- Outer arm of a posable desk robot: it rolls about its own length and holds the tilting wrist.
- Datum: roll axis along x, with x = 0 at the elbow axis; y left.
- Root: a steel shaft ends here with an 18.5 mm flange, its face at x = 29, and an M14 × 1 threaded end 6 mm long.
- Wrist axis along y at x = 118, tilting ±121.5°. The wrist is 20.7 mm wide over its washers and sweeps a radius of 18.5 mm behind the axis. Folded, a 20.4 mm hose collar swings back past the arm.
- Wrist pin from the left: 5.5 mm seat 2.8 mm long, then 3 mm to y = −15. Behind the seat, a 5 mm coil spring on the pin runs through the left cheek and presses the wrist to the right. A 3 mm m6 stop dowel at x = 108.5 takes 181 N.
- A 7 mm hose emerges on the left near x = 42; its clamp has a 3.4 × 8 mm tenon, at x = 59.2, y = 10.8, on a seat that faces left but is turned 25° toward the root, to follow the hose.
- Two covers close the outer sides at y = ±15.5, on 2.4 mm pegs at x = 100.4 and 125.6.
- Load: 50 N at x = 152. Quantity: 3,000 a year.

This piece hangs far out, so every gram costs grip at the joints behind it. I cast it hollow in aluminium, with slides for the tube and the fork.

The fork's gap is milled to 21 mm, 0.3 mm more than the wrist with its washers. From x = 127 the mouth flares by 8°, so the wrist slides in without catching. The throat lies at x = 98.4, or 19.6 mm behind the wrist axis, and clears the 18.5 mm sweep. Flats above and below it make room for the folded collar.

The cheeks are 5 mm deep but hollowed from outside to a 2 mm floor, with bosses at the pin and pegs. The covers hide the hollows.

The dowel's hole is reamed to 2.98 mm, so an m6 dowel presses in and stays. The root is tapped M14 × 1 for 7.5 mm. The hose leaves through a 12 × 7.2 mm port.

CAD program (FreeCAD, mm):

```python
"""Forearm."""

import math
import FreeCAD as App
import Part
from FreeCAD import Vector

FOREARM_LENGTH = 118
AXIS_5 = (FOREARM_LENGTH, 0)
DRAFT, CORE_DRAFT, CORNER = 1.2, 3, 0.4  # degrees, and degrees inside an aluminium casting; the least inside radius of a moulding
ARM_WALL = 2
LEAD_IN = 0.3  # chamfer of spigots and bores
PEG_D, PEG_LENGTH = 2.4, 2.2
PEG_HOLE = PEG_D + 0.2
PITCH = {14: 1}
FRICTION_T = 0.5
PLUG_HOLE = 1.3
NOSE_X = 27
FOREARM_FACE, FORK_HALF, FORK_GAP, THROAT, THROAT_R = NOSE_X + FRICTION_T, 15.5, 10.5, 98.4, 5.5
THROAT_FLAT, THROAT_FLAT_X = (-9.4, 9.4, 11, 18), (105, 86.6)  # above and below the throat: room for the collar and its hose with the wrist folded
FORK_MOUTH, FORK_FLARE = 127, 8  # the cheeks' lead-in: where it begins, and its degrees
SHAFT_FLANGE = (18.5, 1.5)
SHAFT_HEAD_D = 14
SHAFT_THREAD = 7.5
FOREARM_ROOT = FOREARM_FACE + SHAFT_FLANGE[1]
FOREARM_TUBE = [(0, FOREARM_ROOT), (9.6, FOREARM_ROOT, 0.4), (9.2, 47, 20), (8.3, 54, 10), (8.3, 61, 1), (10.6, 61.6, 0.6), (10.9, 69), (11.4, 69.3), (11.8, 80), (11, 90), (0, 90)]
FOREARM_ROOM = [(0, FOREARM_ROOT), (6.3, FOREARM_ROOT), (5.3, 71, 2), (0, 71)]
PLAIN_CHEEK = [(71.3, -8.4, 7.4), (106, -11.6, 50), (129.4, -11.6, 11.2), (129.4, 11.6, 11.2), (106, 11.6, 50), (71.3, 8.4, 7.4)]
GEAR_CHEEK = [(71.3, -8.4, 7.4), (109, -14.6, 50), (132.5, -14.6, 14.2), (132.5, 14.6, 14.2), (109, 14.6, 50), (71.3, 8.4, 7.4)]
CHEEK_PEGS = [(100.4, 0), (125.6, 0)]
HATCH, HATCH_Y, SMALL_HATCH, HOSE_PORT = (30, 49, -5, 5, 4.4), 9.9, (51.5, 58.5, -2.2, 2.2, 2), (36, 48, -3.6, 3.6, 3)
PORT_SCREWS, OIL_PLUG, OIL_PLUG_FLOOR = [(x, z) for x in (34.6, 44.4) for z in (-4.1, 4.1)], (83, 0), 11
WRIST_FLUTES, FLUTE_R, FLUTE_W, FLUTE_X = (-140, -120, -100, -80, -60, -40, 40, 140), 9.5, 1.6, (60.6, 64.2)  # open along the die's pull
TUBE_CLAMP = (59.2, 10.8)
TUBE_CLAMP_TURN = 25
TUBE_CLAMP_PAD = (56, 63.2, -5.8, 5.8, 1)
WRIST_PIN_D = 3
WRIST_PIN_SEAT = (5.5, 2.8)
WRIST_STOP_D = 3
WRIST_STOP_R = 9.5
WRIST_STOP = (FOREARM_LENGTH - WRIST_STOP_R, 0)
WRIST_STOP_HOLE = WRIST_STOP_D - 0.02  # reamed under size, for a press fit on the ISO 2338 m6 dowel
TENON_T, TENON_W, TENON_L, TENON_R, TENON_DRAFT = 3.4, 8, 3.2, 1.3, 5.5  # a clamp's foot runs on into its host; 10 N on the ring's top bends it with 11 MPa
MORTISE_PLAY, MORTISE_DEPTH = 0.08, TENON_L + 0.2
AXES = {"x": Vector(1, 0, 0), "y": Vector(0, 1, 0), "z": Vector(0, 0, 1)}
TURNS = {"x": App.Rotation(Vector(1, 1, 1), 120), "y": App.Rotation(Vector(1, 0, 0), 90), "z": App.Rotation()}


def across(axis, at):
    """The sketch plane square to an axis."""
    return App.Placement(AXES[axis] * at, TURNS[axis])


def outline(corners, place):
    """A closed wire through corners of (u, v) or (u, v, radius)."""
    runs = []
    for before, corner, after in zip(corners[-1:] + corners[:-1], corners, corners[1:] + corners[:1]):
        here = Vector(corner[0], corner[1], 0)
        run = [here]
        if len(corner) > 2 and corner[2] > 0:
            radius = corner[2]
            a = (Vector(before[0], before[1], 0) - here).normalize()
            b = (Vector(after[0], after[1], 0) - here).normalize()
            half = a.getAngle(b) / 2
            reach = radius / math.tan(half)
            middle = here + (a + b).normalize() * (radius / math.sin(half) - radius)
            run = [here + a * reach, middle, here + b * reach]
        runs.append([place.multVec(p) for p in run])
    edges = []
    for run, following in zip(runs, runs[1:] + runs[:1]):
        if len(run) == 3:
            edges.append(Part.Arc(*run).toShape())
        edges.append(Part.LineSegment(run[-1], following[0]).toShape())
    return Part.Wire(edges)


def inset(corners, by, least=0.6):
    """The corners of an outline that lies so much further in."""
    hand = math.copysign(1, sum(a[0] * b[1] - b[0] * a[1] for a, b in zip(corners, corners[1:] + corners[:1])))
    moved = []
    for before, corner, after in zip(corners[-1:] + corners[:-1], corners, corners[1:] + corners[:1]):
        here = Vector(corner[0], corner[1], 0)
        a = (here - Vector(before[0], before[1], 0)).normalize()
        b = (Vector(after[0], after[1], 0) - here).normalize()
        spot = here + Vector(-a.y - b.y, a.x + b.x, 0) * (hand * by / (1 + a.dot(b)))
        radius = 0
        if len(corner) > 2 and corner[2] > 0:
            radius = max(corner[2] - by * hand * math.copysign(1, a.cross(b).z), least)
        moved.append((spot.x, spot.y, radius))
    return moved


def panel(u0, u1, v0, v1, radius=0):
    return [(u0, v0, radius), (u1, v0, radius), (u1, v1, radius), (u0, v1, radius)]


def polar(radius, angle, centre=(0, 0)):
    """Angles count from the sketch's upward direction toward its right."""
    return centre[0] + radius * math.sin(math.radians(angle)), centre[1] + radius * math.cos(math.radians(angle))


def prism(axis, start, end, corners, taper=DRAFT, edge=0):
    """An outline extruded along an axis. It narrows toward its end by the taper; edge rounds the end."""
    tip = inset(corners, abs(end - start) * math.tan(math.radians(taper)), 0)
    solid = Part.makeLoft([outline(corners, across(axis, start)), outline(tip, across(axis, end))], True, True)
    if edge:
        rim = [e for e in solid.Edges if abs(e.CenterOfMass.dot(AXES[axis]) - end) < 1e-4]
        solid = solid.makeFillet(edge, rim)
    return solid


def discs(axis, start, end, d, spots, taper=DRAFT):
    """Round studs that narrow toward their end."""
    length = abs(end - start)
    way = AXES[axis] * math.copysign(1, end - start)
    tip = d / 2 - length * math.tan(math.radians(taper))
    return [Part.makeCone(d / 2, tip, length, across(axis, start).multVec(Vector(u, v, 0)), way) for u, v in spots]


def hole(axis, start, end, d, spot):
    way = AXES[axis] * math.copysign(1, end - start)
    return Part.makeCylinder(d / 2, abs(end - start), across(axis, start).multVec(Vector(spot[0], spot[1], 0)), way)


def pips(axis, face, way, spots, d, height):
    """Imitation screw heads on a face."""
    return discs(axis, face - way * 0.3, face + way * height, d, spots, 6)


def mortise(axis, seat, way):
    """The socket of a hose clamp's tenon. The hose runs along the sketch's first axis."""
    t, w = TENON_T / 2 + MORTISE_PLAY, TENON_W / 2 + MORTISE_PLAY
    return prism(axis, seat, seat + way * MORTISE_DEPTH, panel(-t, t, -w, w, TENON_R + MORTISE_PLAY), TENON_DRAFT)


def revolved(axis, profile, centre=(0, 0)):
    """A profile of (radius, place along the axis) turned about that axis."""
    origin, way = across(axis, 0).multVec(Vector(centre[0], centre[1], 0)), AXES[axis]
    out = Vector(-1, 0, 0) if axis == "z" else Vector(0, 0, -1)
    place = App.Placement(origin, App.Rotation(out, way, out.cross(way), "ZXY"))
    solid = Part.Face(outline(profile, place)).revolve(origin, way, 360)
    if solid.Volume < 0:
        solid.reverse()
    return solid


def tapped(axis, mouth, way, thread, depth):
    """A blind tapped hole, with the tap drill's run-on and point."""
    pitch = PITCH[thread]
    core, floor = (thread - pitch) / 2, depth + 2 * pitch
    profile = [(0, 0), (thread / 2, 0), (thread / 2, depth), (core, depth), (core, floor), (0, floor + 0.6 * core)]
    return revolved(axis, [(r, mouth + way * h) for r, h in profile])


def bearing_bore(axis, mouth, end, d, centre):
    """A reamed bore with its lead-in."""
    way = math.copysign(1, end - mouth)
    return revolved(axis, [(0, mouth), (d / 2 + LEAD_IN, mouth), (d / 2, mouth + way * LEAD_IN), (d / 2, end), (0, end)], centre)


TUBE_CLAMP_SEAT = App.Placement(
    Vector(TUBE_CLAMP[0], TUBE_CLAMP[1], 0),
    App.Rotation(Vector(0, 0, 1), TUBE_CLAMP_TURN) * App.Rotation(Vector(1, 0, 0), -90),
).toMatrix()


def fork_gap():
    side = [(THROAT, FORK_GAP, THROAT_R), (FORK_MOUTH, FORK_GAP), polar(20, 90 - FORK_FLARE, (FORK_MOUTH, FORK_GAP))]
    return prism("z", -20, 20, [(x, -y, *r) for x, y, *r in side] + side[::-1], 0)


def throat_flats():
    y0, y1, z0, z1 = THROAT_FLAT
    return [prism("x", *THROAT_FLAT_X, panel(y0, y1, side * z0, side * z1)) for side in (-1, 1)]


rooms = []
for side, cheek in ((-1, GEAR_CHEEK), (1, PLAIN_CHEEK)):
    room = prism("y", side * FORK_HALF, side * ARM_WALL / 2, inset(cheek, 1.5), 2 * DRAFT, 2 * CORNER)
    room = room.cut(prism("y", 0, side * (FORK_GAP + ARM_WALL), panel(THROAT - ARM_WALL, 140, -20, 20)))
    for boss in discs("y", side * FORK_GAP, side * FORK_HALF, 5.8, CHEEK_PEGS):
        room = room.cut(boss)
    room = room.cut(discs("y", side * FORK_GAP, side * FORK_HALF, 7.6 if side < 0 else 10.4, [AXIS_5])[0])
    rooms.append(room)
gear_room, plain_room = rooms
for side in (-1, 1):
    gear_room = gear_room.cut(prism("y", 0, -FORK_GAP - ARM_WALL, panel(THROAT_FLAT_X[1] - 6, THROAT, side * (THROAT_FLAT[2] - ARM_WALL), side * THROAT_FLAT[3]), 2 * DRAFT))
plain_room = plain_room.cut(prism("y", FORK_GAP, FORK_HALF, panel(WRIST_STOP[0] - 3.4, FOREARM_LENGTH, -3.4, 3.4, 3), CORE_DRAFT))

fork = Part.makeLoft([outline(corners, across("y", y)) for y, corners in ((-FORK_HALF, GEAR_CHEEK), (0, inset(GEAR_CHEEK, -0.3)), (FORK_HALF, PLAIN_CHEEK))], True, True)

part = revolved("x", FOREARM_TUBE).rotated(Vector(0, 0, 0), AXES["x"], 90)  # the seam runs along +y, clear of the oil plugs
part = part.fuse(fork)
for side in (-1, 1):
    part = part.fuse(prism("y", 0, side * HATCH_Y, panel(*HATCH), 2, 0.3))
    part = part.cut(prism("y", side * HATCH_Y, side * (HATCH_Y - 0.3), panel(HATCH[0] + 1.1, HATCH[1] - 1.1, HATCH[2] + 1.1, HATCH[3] - 1.1, HATCH[4] - 1.1), 10))
part = part.fuse(pips("y", 0.3 - HATCH_Y, -1, [(HATCH[1] - 2.4, -1.2), (HATCH[1] - 2.4, 1.2), (HATCH[0] + 2.2, 0)], 1, 0.4))
part = part.fuse(pips("y", HATCH_Y - 0.3, 1, [(HATCH[0] + 2.6, -1.4), (HATCH[0] + 2.6, 1.4)], 1, 0.4))
part = part.fuse(pips("y", HATCH_Y, 1, PORT_SCREWS, 0.9, 0.4))
for y, z in (polar(FLUTE_R, angle) for angle in WRIST_FLUTES):
    part = part.cut(prism("y", math.copysign(12, y), y, panel(*FLUTE_X, z - FLUTE_W / 2, z + FLUTE_W / 2, 0.5)))
part = part.cut(prism("y", -9, -7.7, panel(*SMALL_HATCH), 10))
part = part.fuse(pips("y", -7.7, -1, [(SMALL_HATCH[0] + 2.4, 0), (SMALL_HATCH[1] - 2.4, 0)], 1, 0.4))
part = part.fuse(prism("y", 0, 14, panel(*TUBE_CLAMP_PAD), 1.5))
part = part.removeSplitter()
part = part.cut(prism("z", 0, 6, panel(-4, 6, -6, 6), 0).transformed(TUBE_CLAMP_SEAT))
for tool in [fork_gap(), *throat_flats()]:
    part = part.cut(tool)
part = part.cut(revolved("x", FOREARM_ROOM))
part = part.cut(prism("y", HATCH_Y, 4, panel(*HOSE_PORT)))
part = part.cut(gear_room).cut(plain_room)
for side in (-1, 1):
    part = part.cut(discs("y", side * FORK_HALF, side * (FORK_HALF - PEG_LENGTH - 0.4), PEG_HOLE + 0.05, CHEEK_PEGS))
part = part.cut(tapped("x", FOREARM_ROOT, 1, SHAFT_HEAD_D, SHAFT_THREAD))
part = part.cut(mortise("z", 0, -1).transformed(TUBE_CLAMP_SEAT))
part = part.cut(hole("y", FORK_HALF, FORK_GAP, WRIST_STOP_HOLE, WRIST_STOP))
for side in (-1, 1):
    part = part.cut(revolved("z", [(r, side * z) for r, z in ((0, FORK_HALF), (PLUG_HOLE / 2, FORK_HALF), (PLUG_HOLE / 2, OIL_PLUG_FLOOR), (0, OIL_PLUG_FLOOR - 0.3 * PLUG_HOLE))], OIL_PLUG))
part = part.cut(hole("y", -FORK_HALF, -FORK_GAP, WRIST_PIN_D, AXIS_5))
part = part.cut(bearing_bore("y", FORK_HALF, FORK_GAP, WRIST_PIN_SEAT[0], AXIS_5))

result = part.removeSplitter()
Part.show(result)
```
